Four of these hold the motors of a quadcopter, clamped between two plates. Distances run along the arm from the aircraft's centre.

- Plates grip the arm above and below, 9 mm apart, out to 68 mm. M4 bolts at 45 and 61.
- Four roots meet at 90° round the centre.
- An M3 stack screw stands at 21.6; the arm must pull outward off it when replaced.
- Motor axis at 285.7, on the top face: four M4 on a 30 circle, at 45° to the arm. The rotor is 50 across, and its shaft's end screw is reached from below.
- A 4 mm hole at 311, on the middle line, is for a bumper at the tip; none is fitted.
- A 1 mm closing sheet is bonded flush underneath, from 55.5 to 302; half-width 12.9 at the root, 9.9 along the run, 16 at its widest near the motor, with a waist of 13.7 beside the motor axis.
- Thrust 37 N upward, torque 1.0 N m about the motor axis.
- Stiff in bending and twist, and light. 8,000 a year.

Stiffness for little mass calls for a closed box, and the bonded sheet can shut one. The arm is routed from 9 mm 6061-T6 and hollowed from below to a 1.2 mm skin. The side walls are 4 mm where the arm narrows to 22 mm, and 3 mm further out. At that neck, 102 mm out, thrust gives 37 × 184 × 4.5 / 940 = 33 MPa, about an eighth of yield.

A rebate 1.1 mm deep, with 0.1 mm to spare all round, takes the sheet and its glue. The root has 45° mitres, so four arms close round the centre. Its middle slot is 4.2 mm wide and open at the end, so the arm slides off the stack screw. Two more slots, 38 × 6.5 mm, take 12 g out of the clamped part.

The motor pad has a 16 mm hole for the key to the shaft screw, widened to 22 mm from below. The tip runs on 11 mm past a 50 mm rotor and is pocketed too.

The model, in CadQuery:

```python
"""Arm. Underside up."""

import math
import cadquery as cq

PATTERN = 404  # square of the four motors
MOTOR_AT = PATTERN / math.sqrt(2)  # along an arm
ARM_T = 9
M4_HOLE = 4.2
STACK = 30.5  # standard M3 square of flight stacks and video transmitters
STACK_AT = STACK / math.sqrt(2)
ARM_BOLTS = (45, 61)  # along an arm
MOTOR_PCD, PAD_HOLE, BUMPER_HOLE, BUMPER_AT = 30, 16, 4, 311  # standard motor foot, four M4 on a 30 circle
ARM_EDGE = [(5, 4.9, 2), (14.1, 14, 2), (70, 14, 60), (102, 11, 80), (246, 11, 40), (271, 17.5, 14), (286, 14.5, 16), (302, 17.5, 10), (319, 10, 3), (322, 0, 6)]
ARM_ROOM = [(67, 10, 3.5), (102, 7, 80), (190, 8, 200), (246, 8, 40), (269, 13, 3.5)]
COVER_EDGE = [(55.5, 12.9, 3.2), (70, 12.9, 59), (102, 9.9, 81), (246, 9.9, 41), (271, 16.3, 13), (286, 13.4, 17), (302, 16.3, 3.2)]
COVER_T, BOND_LINE = 1, 0.1  # toughened epoxy on ledge and rim; the outer arm bolt and the motor screws clamp the cover's ends
PAD_RECESS, BUMPER_POCKET = 22, [(304, 13, 3.5), (318, 7, 3.5)]  # from below
ARM_SKIN, ARM_CHAMFER, ROOT_SLOT_AT, ROOT_SLOT = 1.2, 1, (35, 8), (38, 6.5)


def polar(radius, angle):
    return radius * math.cos(math.radians(angle)), radius * math.sin(math.radians(angle))


def pair(x, y):
    return [(x, y), (x, -y)]


def rounded(corners, z=0):
    """A polygon with round corners; the third number gives a corner its own radius."""
    points, arcs = [cq.Vector(x, y) for x, y, r in corners], []
    for k, corner in enumerate(points):
        r = corners[k][2]
        back, on = ((points[(k + step) % len(points)] - corner).normalized() for step in (-1, 1))
        half = back.getAngle(on) / 2
        arc = (corner + back * (r / math.tan(half)), corner + (back + on).normalized() * (r / math.sin(half) - r), corner + on * (r / math.tan(half)))
        arcs.append([p.toTuple()[:2] for p in arc])
    outline = cq.Workplane("XY", origin=(0, 0, z)).moveTo(*arcs[-1][2])
    for start, middle, end in arcs:
        outline = outline.lineTo(*start).threePointArc(middle, end)
    return outline.close()


def both_sides(half, z=0):
    return rounded([(x, -y, r) for x, y, r in half] + [c for c in reversed(half) if c[1]], z)


FOOT_HOLES = [polar(MOTOR_PCD / 2, a) for a in (45, 135, 225, 315)]
PAD_SCREWS = [(MOTOR_AT + x, y) for x, y in FOOT_HOLES]

# the mitred roots abut
arm = both_sides(ARM_EDGE).extrude(ARM_T).faces("<Z").edges().chamfer(ARM_CHAMFER)

root_slots = (
    cq.Workplane("XY")
    .slot2D(2 * STACK_AT + M4_HOLE, M4_HOLE)  # the root slides off the stack screw, so that the boards stay in place
    .pushPoints(pair(*ROOT_SLOT_AT))
    .slot2D(*ROOT_SLOT)
    .extrude(ARM_T)
)
arm = arm.cut(root_slots)

for pocket in (ARM_ROOM, BUMPER_POCKET):
    arm = arm.cut(both_sides(pocket, ARM_SKIN).extrude(ARM_T))
arm = arm.cut(both_sides(COVER_EDGE, ARM_T).offset2D(BOND_LINE).extrude(-COVER_T - BOND_LINE))

arm = (
    arm.copyWorkplane(cq.Workplane("XY", origin=(0, 0, ARM_T)))
    .pushPoints([(s, 0) for s in ARM_BOLTS] + PAD_SCREWS)
    .hole(M4_HOLE)
    .pushPoints([(MOTOR_AT, 0)])
    .cboreHole(PAD_HOLE, PAD_RECESS, ARM_T - ARM_SKIN)
    .pushPoints([(BUMPER_AT, 0)])
    .hole(BUMPER_HOLE)
)

result = arm
```
